Nine separately wound teeth make the stator of a six-pole servo motor, and each is a 25.2 mm stack of 71 of these sheets and one end sheet. Measured from the motor's axis, the finished ring must be 50.08 mm across for a shrink fit, clear a rotor 29.16 mm across, and carry 0.19 mWb through each tooth at up to 150 Hz, while each sheet meets its neighbours 20° to either side and must hold to them before the ring has a housing. The coil, 37 turns of 0.6 mm wire over a 0.2 mm liner, is wound from outside between radii 16 and 21.2 mm, a plastic cap at each end has two 1.15 mm pegs at radius 22.9 mm, 1.5 mm either side of the centreline, and 12.8 million sheets are needed a year.

At 12.8 million a year the sheet is stamped, and the die should deliver whole stacks. Two half-sheared pegs, 1.6 mm across and 0.2 mm high, press into the next sheet, so nothing is welded or glued.

M270-35A, 0.35 mm thick, keeps eddy losses low at 150 Hz. The tooth is 5.3 mm wide: 0.19 mWb over 5.3 × 25.2 mm is 1.4 T, short of saturation, and the rest of the pitch is left to copper.

The bore is 30 mm, for a gap of 0.42 mm to the rotor. The shoe spans 33° of the 40° pitch.

The yoke has a round dovetail at one end and its socket at the other. The circle is 1.2 mm across with its centre 0.4 mm outside the joint, so its neck is narrower than its head and the teeth cannot pull apart. Two 1.2 mm holes take the caps' pegs, and the back has a small groove.

The model, in CadQuery:

```python
"""Lamination. The pegs of its half shears are pressed into the next sheet as it is blanked."""

import math
import cadquery as cq

SHEET = 0.35
TEETH = 9
STATOR_D, STATOR_BORE = 50.08, 30  # the ring has 0.1 of room in the housing at 180 C; half of the grip is left with the housing at 90 C
TOOTH_W, YOKE_AT, SHOE_AT, SHOE_TIP, SHOE_ARC = 5.3, 21.2, 16, 0.9, 33
BACK_GROOVE_W, BACK_GROOVE = 1.2, 0.4
DOVETAIL_D, DOVETAIL_OUT = 1.2, 0.4  # a round dovetail on each yoke is pressed into the next, so that the nine teeth make a firm ring
INTERLOCK_D, INTERLOCK_H, INTERLOCK_GRIP, INTERLOCK_PLACES = 1.6, 0.2, 0.01, [(17.2, 0), (20.6, 0)]  # half shears, by which the die stacks the sheets
PEG_HOLE_D = 1.2
PEG_PLACES = [(22.9, -1.5), (22.9, 1.5)]
LINER_T = 0.2


def polar(r, angle):
    return r * math.cos(math.radians(angle)), r * math.sin(math.radians(angle))


HALF_PITCH = 180 / TEETH


def tooth_sheet():
    outer, bore, inner = STATOR_D / 2, STATOR_BORE / 2, YOKE_AT / math.cos(math.radians(HALF_PITCH))
    tip, middle = polar(bore, SHOE_ARC / 2), (inner + outer) / 2
    flank = [tip, (tip[0] + SHOE_TIP, tip[1] + 0.2), (SHOE_AT, TOOTH_W / 2 + 0.6), (SHOE_AT, TOOTH_W / 2), (YOKE_AT, TOOTH_W / 2), polar(inner, HALF_PITCH), polar(outer, HALF_PITCH)]
    tooth = (
        cq.Workplane("XY")
        .polyline(flank)
        .threePointArc((outer, 0), polar(outer, -HALF_PITCH))
        .polyline([(x, -y) for x, y in reversed(flank[:-1])], includeCurrent=True)
        .threePointArc((bore, 0), tip)
        .close()
        .extrude(SHEET)
        .edges("|Z")
        .filter(lambda e: abs(abs(e.Center().y) - TOOTH_W / 2) < 0.01)
        .fillet(LINER_T)
    )
    dovetail = (
        cq.Workplane("XY")
        .transformed(rotate=(0, 0, HALF_PITCH))
        .moveTo(middle, DOVETAIL_OUT)
        .circle((DOVETAIL_D + INTERLOCK_GRIP) / 2)
        .extrude(SHEET)
    )
    socket = (
        cq.Workplane("XY")
        .transformed(rotate=(0, 0, -HALF_PITCH))
        .moveTo(middle, DOVETAIL_OUT)
        .circle(DOVETAIL_D / 2)
        .extrude(SHEET)
    )
    back_groove = (
        cq.Workplane("XY")
        .moveTo(outer + BACK_GROOVE_W / 2 - BACK_GROOVE, 0)
        .circle(BACK_GROOVE_W / 2)
        .extrude(SHEET)
    )
    peg_holes = cq.Workplane("XY").pushPoints(PEG_PLACES).circle(PEG_HOLE_D / 2).extrude(SHEET)
    return tooth.union(dovetail).cut(socket).cut(back_groove).cut(peg_holes)


pegs = (
    cq.Workplane("XY", origin=(0, 0, SHEET))
    .pushPoints(INTERLOCK_PLACES)
    .circle((INTERLOCK_D + INTERLOCK_GRIP) / 2)
    .extrude(INTERLOCK_H)
)
recesses = cq.Workplane("XY").pushPoints(INTERLOCK_PLACES).circle(INTERLOCK_D / 2).extrude(INTERLOCK_H)

result = tooth_sheet().union(pegs).cut(recesses)
```
